- First winding on a control transformer's coil: 240 V, 3.2 A continuous.
- It needs 147 turns, to match a second primary that may be connected in parallel with it.
- It lies on an insulating tube 84 mm high with a 1.5 mm wall. The tube is 61 mm wide outside; its front and back are bowed at 103.5 mm radius to 107 mm overall, with 2.5 mm corners.
- The core passes through the tube, and its yokes cross the tube's ends at the flat sides. A 0.5 mm insulating liner lies between, and covers the tube's wall there as far as the bore. Surface distance from turns to core: 8 mm at least.
- Paper of 0.15 mm goes between layers. An insulating barrier and more windings follow outside, so the build may be 7.5 mm at most.
- Core legs pass close along both flat sides; front and back are open.
- Both ends must come out at the bottom, at the back.
- Loss when hot (about 93 °C): 8 W at most.
- 5,000 a year.

The loss limit picks the wire. A mean turn is about 0.34 m, so 147 turns take 50 m. In 15 AWG enamelled copper, 1.65 mm2, that is 0.52 ohm cold and 0.67 ohm hot, or 6.9 W at 3.2 A. One gauge thinner would lose about 8.6 W.

I keep the turns within 70 mm of the tube's 84. That leaves 7 mm at each end, and with the tube's wall the path to the core is 8.5 mm. The liner bars the shorter way, straight down or up to a yoke.

Over its enamel the wire measures 1.57 mm. Three layers of 49 turns would need 77 mm, so there are four, with about 37 turns spaced out in each. The build is 4 x 1.57 + 3 x 0.15 = 6.73 mm. An even number of layers also brings the finish back to the bottom, where the start is.

The wire climbs from layer to layer at the bowed back, at alternate ends of the winding, where no core leg presses on it.

The part in OpenSCAD (millimetres):

```openscad
// Inner primary.

$fn = 96;

BOTTOM = -1;
BOW_CENTRE = 50;
TURNS_H = 70;
PAPER = 0.15;
NOTCH = 8;
TUBE_WALL = 1.5;
ENAMEL = 0.12;

// Contours are [half width, bow radius, corner radius]
EVEN = [1, 1, 1];
LAY = [1, 1, 0.7];    // how a contour grows under paper, and under wire
BORE = [29, 102, 1];  // inside of the tube, with play for the core
TUBE = BORE + EVEN * TUBE_WALL;

wire = 1.45;  // 15 gauge
count = 4;    // layers
start = BOTTOM;

layer = LAY * (wire + ENAMEL);
pitch = layer + EVEN * PAPER;

module contour(size) {
    half = size[0];
    bow = size[1];
    corner = size[2];
    offset(r = corner)
        intersection() {
            square([2 * (half - corner), 2 * bow], center = true);
            intersection_for(side = [-1, 1])
                translate([0, side * BOW_CENTRE])
                    circle(r = bow - corner, $fn = 720);
        }
}

module ring(inner, outer, height) {
    linear_extrude(height = height, center = true)
        difference() {
            contour(outer);
            contour(inner);
        }
}

union() {
    for (n = [0 : count - 1]) {
        inner = TUBE + pitch * n;
        // The wire steps up to the next layer at alternate ends
        if (n > 0)
            translate([0, inner[1] - BOW_CENTRE, start * pow(-1, n) * (TURNS_H - wire) / 2])
                cube([NOTCH, wire, wire], center = true);
        ring(inner, inner + layer, TURNS_H);
    }
}
```
